Job: join an air cylinder's piston rod and two guide rods, and carry the customer's tool. Datum: the piston rod's end face, on its axis, z towards the cylinder.

- Piston rod: 14.5 mm end at z = 0, 64 mm² of seat, M10 thread.
- Guide rods: 10 mm, ends at z = −2, at (−28.25, 28.25) and (28.25, −28.25); M6 threads; 9 mm across flats, which face 30° from X towards Y. They must settle in line with their bushes.
- M8 bolt heads, 13 mm, reach z = −6 at the other two corners in the hardest blow when retracting; a key must reach them from the tool's side.
- Tool: hollow collar 22 × 17, 3 long; 6 mm dowels at (17.7, 17.7) and (−17.7, −17.7); M6 screws at (−17.7, 17.7) and (17.7, −17.7).
- Cylinder caps: 79.6 mm square, corners of 10 mm radius, with two sensor slots in each of the +X, −X and −Y sides and a channel midway along the +X and −X sides. The slots are 5.6 mm wide and 6.5 deep, centred 16 mm either side of the middle on +X and −X, and 8 mm on −Y. The channels are 5.8 mm deep and 10.4 wide at the floor, and widen outwards with flanks 30° from square. The plate carries on this outline, 0.3 mm inside it.

Each stroke end sends 7.5 kN to and fro along the piston rod. The tool face may lie no further out than z = −15. Keep it light. 2,000 a year.

Lightness points to aluminium: 6061-T6, 12 mm thick, milled from both sides.

An M10 screw at 16 kN plus the 7.5 kN blow would press 23.5 kN on 64 mm², or 367 MPa, where this alloy yields at 240. So the back has a pocket of 18.2 mm, 1.6 deep, for a steel washer that brings it down to about 140 MPa on average.

The collar's counterbore is 22 mm and 6.5 deep, and also hides a low screw head. Only 3.9 mm of web is left under it, so its floor corner has a 3 mm radius against fatigue. The wall stays straight for 3.5 mm, enough for the collar.

Pockets of 9.2 × 10.4 mm, 2 deep and turned 30 degrees, stop the guide rods from turning with their screws, yet leave 0.2 mm across the flats for settling. The M8 heads get rooms of 14 mm, 6.5 deep, with 9 mm key holes through to the tool face.

The part in build123d (millimetres):

```python
"""Front plate. The tool face is z = 0."""

import math
from build123d import *

SIDE, SLIM_SIDE = 79.6, 79
CORNER_R = 10
EDGE_BREAK = 0.3
SLOT_W = 5.6
SLOT_DEPTH = 6.5
SLOT_FLOOR_R = 2.2  # the cutter's corner: so short a slice is milled, not extruded
SLOT_LIP_R = 0.6
SIDE_SLOT_AT = 16
UNDER_SLOT_AT = 8
CHANNEL_DEPTH = 5.8
CHANNEL_FLOOR_W = 10.4
CHANNEL_FLANK = 30  # degrees from square
CHANNEL_FLOOR_R = 2.2  # cutter's corner
CHANNEL_LIP_R = 1.5
MOUNT_SQUARE = 56.5  # ISO 21287, bore 63; the guide rods take two of its corners
LEAD_IN = 0.5
PLATE_T = 12
TOOL_SQUARE, TOOL_HOLE = 35.4, 6  # two M6 threads and two H8 holes for the tool's dowels
ACCESS_D = 9  # in line with the front cap's mounting threads, for a key
HEAD_ROOM_D, HEAD_ROOM_L = 14, 6.5  # behind those holes, for ISO 4762 M8 heads on a bracket of 5
CENTRE_SINK_D, CENTRE_HOLE = 22, 10.5  # the counterbore is H9 and centres the tool
GUIDE_SINK_D, GUIDE_SCREW_HOLE = 11, 6.6
PLATE_SINK = 6.5
CENTRE_SINK_R = 3  # at the counterbore's floor, where the web carries the blows of both stroke ends
WASHER_T = 1.6
WASHER_POCKET_D = 18.2
POCKET_DEPTH = 2  # for the guide rods
KEY_POCKET_W, KEY_POCKET_L, KEY_POCKET_R = 9.2, 10.4, 2.5  # holds a guide rod by its flats and lets it settle in line
GUIDE_FLATS_TURN = 30


def corners(across, high=None):
    return [(sx * across / 2, sy * (high or across) / 2) for sx, sy in ((1, 1), (-1, 1), (-1, -1), (1, -1))]


MOUNTS = corners(MOUNT_SQUARE)
FRONT_MOUNTS, GUIDES = MOUNTS[0::2], MOUNTS[1::2]
TOOL_PLAIN, TOOL_TAPPED = corners(TOOL_SQUARE)[0::2], corners(TOOL_SQUARE)[1::2]
SLOTS = [(way, sign * at) for way, at in ((0, SIDE_SLOT_AT), (180, SIDE_SLOT_AT), (270, UNDER_SLOT_AT)) for sign in (-1, 1)]
CHANNELS = (0, 180)


def tan(degrees):
    return math.tan(math.radians(degrees))


def corner_r(side):
    return CORNER_R - (SIDE - side) / 2


def slot_places():
    return [Rot(0, 0, way) * Pos(0, at) for way, at in SLOTS]


def channel_points(floor, face):
    mouth = CHANNEL_FLOOR_W / 2 + (face - floor) * tan(CHANNEL_FLANK)
    return [(floor, -CHANNEL_FLOOR_W / 2), (face, -mouth), (face, mouth), (floor, CHANNEL_FLOOR_W / 2)]


def corners_at(sketch, level, least, most):
    """Vertices that lie `level` from the axis, and between `least` and `most` along their face."""
    def wanted(v):
        along, out = sorted((abs(v.X), abs(v.Y)))
        return abs(out - level) < 0.01 and least < along < most
    return sketch.vertices().filter_by(wanted)


def block_outline(side):
    """Outline of caps and plate: six sensor slots and two channels."""
    face, floor = side / 2, side / 2 - CHANNEL_DEPTH
    with BuildSketch() as outline:
        RectangleRounded(side, side, corner_r(side))
        with Locations(slot_places()), Locations((face, 0)):
            RectangleRounded(2 * SLOT_DEPTH, SLOT_W, SLOT_FLOOR_R, mode=Mode.SUBTRACT)
        fillet(corners_at(outline, face, 0, face - CORNER_R - 1), SLOT_LIP_R)
        before = outline.vertices()
        with Locations([Rot(0, 0, way) for way in CHANNELS]):
            Polygon(*channel_points(floor, face), align=None, mode=Mode.SUBTRACT)
        fillet(corners_at(outline, face, 0, face).filter_by(lambda v: all((v - old).center().length > 0.01 for old in before)), CHANNEL_LIP_R)
        fillet(corners_at(outline, floor, 0, CHANNEL_FLOOR_W).filter_by(lambda v: abs(v.X) > abs(v.Y)), CHANNEL_FLOOR_R)
    return outline.sketch


def from_front(places=((0, 0),)):
    """Places on the face at z = 0, for holes that run along +Z."""
    return [Location((x, y, 0), (180, 0, 0)) for x, y in places]


def from_back(z, places=((0, 0),)):
    """Places on the face at z, for holes that run along -Z."""
    return [Location((x, y, z)) for x, y in places]


def mouths(part, z, *diameters):
    """The round edges of these diameters on the face at z."""
    circles = part.edges().filter_by(GeomType.CIRCLE).filter_by_position(Axis.Z, z - 0.01, z + 0.01)
    return circles.filter_by(lambda e: e.is_closed and any(abs(2 * e.radius - d) < 0.01 for d in diameters))


with BuildPart() as plate:
    extrude(block_outline(SLIM_SIDE), PLATE_T)
    chamfer(plate.edges().group_by(Axis.Z)[0] + plate.edges().group_by(Axis.Z)[-1], EDGE_BREAK)
    with Locations(from_front()):
        CounterBoreHole(CENTRE_HOLE / 2, CENTRE_SINK_D / 2, PLATE_SINK)
    fillet(mouths(plate, PLATE_SINK, CENTRE_SINK_D), CENTRE_SINK_R)
    with Locations(from_front(GUIDES)):
        CounterBoreHole(GUIDE_SCREW_HOLE / 2, GUIDE_SINK_D / 2, PLATE_SINK)
    with Locations(from_front(FRONT_MOUNTS)):
        Hole(ACCESS_D / 2)
    with Locations(from_front(TOOL_PLAIN + TOOL_TAPPED)):
        Hole(TOOL_HOLE / 2)
    with Locations(from_back(PLATE_T)):
        Hole(WASHER_POCKET_D / 2, WASHER_T)
    with Locations(from_back(PLATE_T, FRONT_MOUNTS)):
        Hole(HEAD_ROOM_D / 2, HEAD_ROOM_L)
    with BuildSketch(Plane.XY.offset(PLATE_T)):
        with Locations(GUIDES):
            RectangleRounded(KEY_POCKET_W, KEY_POCKET_L, KEY_POCKET_R, rotation=GUIDE_FLATS_TURN)
    extrude(amount=-POCKET_DEPTH, mode=Mode.SUBTRACT)
    key_mouths = [edge for wire in plate.faces().sort_by(Axis.Z)[-1].inner_wires() for edge in wire.edges() if not edge.is_closed]
    chamfer(key_mouths, EDGE_BREAK)
    chamfer(mouths(plate, 0, CENTRE_SINK_D, TOOL_HOLE) + mouths(plate, PLATE_T, WASHER_POCKET_D, HEAD_ROOM_D), EDGE_BREAK)
    chamfer(mouths(plate, 0, ACCESS_D), LEAD_IN)

result = plate.part
```
